Operators open and shut the tank of a spraying drone many times a day with wet gloves, at about 7 N m, and the cap has to seal against farm chemicals while a small valve in its middle lets the tank breathe. Measured from the neck's sealing crest, the neck has a right-hand trapezoidal thread, 107 mm outside, 103.4 mm at the root and 6 mm pitch, with flanks at 30 degrees to each other and a groove 2.8 mm wide at the root, from 3.5 to 18.8 mm down, and a shoulder at 20 mm; a loose gasket, 104.3 mm across and 2.5 mm thick, must stay in the cap and be pressed 0.5 mm onto the crest. The valve pushes into a 6 mm hole in a wall of 2.2 mm, and its 11 mm umbrella, 0.8 mm high, must not stand above the top surface; 1,000 caps a year.

PP stands the chemicals and moulds well. At 1,000 a year an unscrewing mould does not pay, so the cap is moulded with a plain bore and its thread is cut on a lathe.

It is 115 mm across and 22 mm high, and ends 3 mm above the neck's shoulder, so the gasket stops it and not the skirt. Twelve shallow scallops give a wet glove its hold. They are only 1.5 mm deep, because about 1.9 mm of wall is left there over the thread's root.

The thread is 10.5 mm long at 6 mm pitch, so the cap opens in under two turns. It runs out into a relief over a chamfer.

The gasket is a light press in a 104 mm pocket, so it stays in the cap. The top is 3 mm thick at its rim, its 28 mm middle boss and three spokes 14 mm wide, and 2.2 mm between them. A 12 mm recess in the boss, 0.8 mm deep, leaves the valve its 2.2 mm wall and sinks its umbrella.

The model, in CadQuery:

```python
"""Filler cap."""

import math
import cadquery as cq

THREAD_ANGLE = 30  # of the trapezoidal threads
NECK_RING_H = 20
CAP_D, CAP_H, CAP_WALL, CAP_SCALLOPS, CAP_EMBOSS = 115, 22, 3, 12, 0.8
GASKET_SEAT = 2
AIR_VALVE_D = 6
CAP_PITCH, CAP_RELIEF, CAP_THREAD_TOP, CAP_THREAD_FOOT, CAP_BORE, CAP_ROOT_D, CAP_ROOT_W = 6, 0.8, -3.5, -14, 104, 107.6, 2.8
NECK_ROOT_D = 103.4
NECK_ROOT_W = 2.8
THREAD_RUN_OUT = 1.2  # the cap's thread runs into its relief, and the neck's into its foot, over a chamfer that leaves no feather edge
FLANK = math.tan(math.radians(THREAD_ANGLE / 2))
NECK_FIRST = -NECK_RING_H - CAP_PITCH
CAP_FIRST = NECK_FIRST + CAP_PITCH + (NECK_ROOT_W + CAP_ROOT_W + (CAP_ROOT_D - NECK_ROOT_D) * FLANK) / 2 - 0.02


def turned(profile):
    """Revolves rows of (diameter, station) about Z."""
    points = [(d / 2, s) for d, s in profile]
    return cq.Workplane("XZ").polyline(points).close().revolve(360, (0, 0, 0), (0, 1, 0))


def thread_grooves(pitch, root_d, root_w, depth, first):
    """Three turns of a right-hand trapezoidal thread's groove about Z, which opens outward (depth over 0) or inward and crosses the X axis at first."""
    r, flare = root_d / 2, abs(depth) * FLANK
    turn = (
        cq.Workplane("XZ")
        .polyline([(r, -root_w / 2), (r, root_w / 2), (r + depth, root_w / 2 + flare), (r + depth, -root_w / 2 - flare)])
        .close()
        .sweep(cq.Wire.makeHelix(pitch, pitch, r), isFrenet=True, transition="transformed")
        .translate((0, 0, first))
    )
    return turn.union(turn.translate((0, 0, pitch))).union(turn.translate((0, 0, 2 * pitch)))


def filler_cap_blank():
    top = GASKET_SEAT + CAP_WALL
    grip = (
        cq.Sketch()
        .circle(CAP_D / 2)
        .parray(CAP_D / 2 + 13.5, 15, 360, CAP_SCALLOPS)
        .circle(15, mode="s")
        .reset()
        .clean()
    )
    emboss = (
        cq.Sketch()
        .circle(CAP_D / 2 - 10)
        .circle(14, mode="s")
        .parray(30, 30, 360, 3)
        .rect(40, 14, mode="s")
        .reset()
        .circle(6)
        .clean()
    )
    return (
        cq.Workplane("XY", origin=(0, 0, top - CAP_H))
        .placeSketch(grip)
        .extrude(CAP_H, taper=1)
        .intersect(turned([(0, top - CAP_H), (CAP_D + 2, top - CAP_H), (CAP_D + 2, top - 5), (CAP_D - 8, top), (0, top)]))
        .cut(cq.Workplane("XY", origin=(0, 0, top)).placeSketch(emboss).extrude(-CAP_EMBOSS))
    )


bore = turned([(0, GASKET_SEAT), (CAP_BORE, GASKET_SEAT), (CAP_BORE, CAP_RELIEF), (CAP_ROOT_D, CAP_RELIEF), (CAP_ROOT_D, CAP_THREAD_TOP), (CAP_BORE, CAP_THREAD_TOP - THREAD_RUN_OUT),
               (CAP_BORE, CAP_THREAD_FOOT + 0.5), (CAP_ROOT_D + 0.2, CAP_THREAD_FOOT - 0.5), (CAP_ROOT_D + 0.2, -CAP_H), (0, -CAP_H)])

grooves = thread_grooves(CAP_PITCH, CAP_ROOT_D - 0.04, CAP_ROOT_W, -2.2, CAP_FIRST).cut(
    cq.Workplane("XY", origin=(0, 0, CAP_THREAD_TOP + 1)).box(2 * CAP_D, 2 * CAP_D, CAP_H, centered=(True, True, False))
)

air_valve_hole = cq.Workplane("XY", origin=(0, 0, GASKET_SEAT)).circle(AIR_VALVE_D / 2).extrude(CAP_WALL)

result = filler_cap_blank().cut(bore).cut(grooves).cut(air_valve_hole)
```
